- Keeps rain and dust out of the electrical connector where a drone's removable wing meets its body.
- Sits in a pocket on the wing's side, 19.3 × 59.8 mm with 4.15 mm corners, round a connector flange of 12.5 × 53 mm. It is bonded to the pocket's floor.
- Presses on a flat plastic face on the body, which has an opening of 14.3 × 54.8 mm on the same centre.
- Floor to face: 1.8 mm with the wing fully home, up to 2.25 mm when it stands out against its latch.
- Opened and closed at every rigging; −10 to 45 °C, IP54.
- Two per aircraft, 400 a year.

The gap varies by a quarter, so the seal must be soft enough to close at 1.8 mm and still press at 2.25 mm. Closed-cell EPDM foam, 3 mm thick, is squeezed by 40% in the first case and 25% in the second. A 2 mm sheet would not touch at 2.25 mm.

The ring is 19 × 59.5 mm outside and 13 × 53.5 mm inside. This leaves 0.25 mm round the connector's flange and 0.15 mm in the pocket, so it drops in without stretching. The rim is 3 mm wide. The opening in the opposite face takes some of that, but 2.35 mm still bears all round.

I laser-cut it from sheet in one piece, because a joint in a strip would be the first place to leak. The outer corners have a radius of 4 mm and the inner ones 1 mm.

The model, in build123d:

```python
"""Root gasket."""

from functools import cache
from typing import NamedTuple
from build123d import *

class Gasket(NamedTuple):
    width: float  # of its opening
    length: float
    rim: float
    thick: float


ROOT_GASKET = Gasket(13, 53.5, 3, 3)


def plate(sketch, thick):
    """A flat piece, about its middle plane."""
    with BuildPart() as piece:
        extrude(sketch, amount=thick / 2, both=True, dir=(0, 0, 1))
    return piece.part


def windows(*outlines):
    """A sketch of rounded windows."""
    with BuildSketch() as sketch:
        for middle, width, length, radius in outlines:
            with Locations(middle):
                if width == length == 2 * radius:
                    Circle(radius)
                elif radius:
                    RectangleRounded(width, length, radius)
                else:
                    Rectangle(width, length)
    return sketch.sketch


def gasket_room(gasket, middle=(0, 0), play=0.15):
    """The window that a gasket lies in."""
    out = gasket.rim + play
    return middle, gasket.width + 2 * out, gasket.length + 2 * out, 1 + out


def gasket_face(gasket):
    with BuildSketch() as sketch:
        add(windows(gasket_room(gasket, play=0)))
        RectangleRounded(gasket.width, gasket.length, 1, mode=Mode.SUBTRACT)
    return sketch.sketch


@cache
def make_gasket(gasket):
    return plate(gasket_face(gasket), gasket.thick)


result = make_gasket(ROOT_GASKET)
```
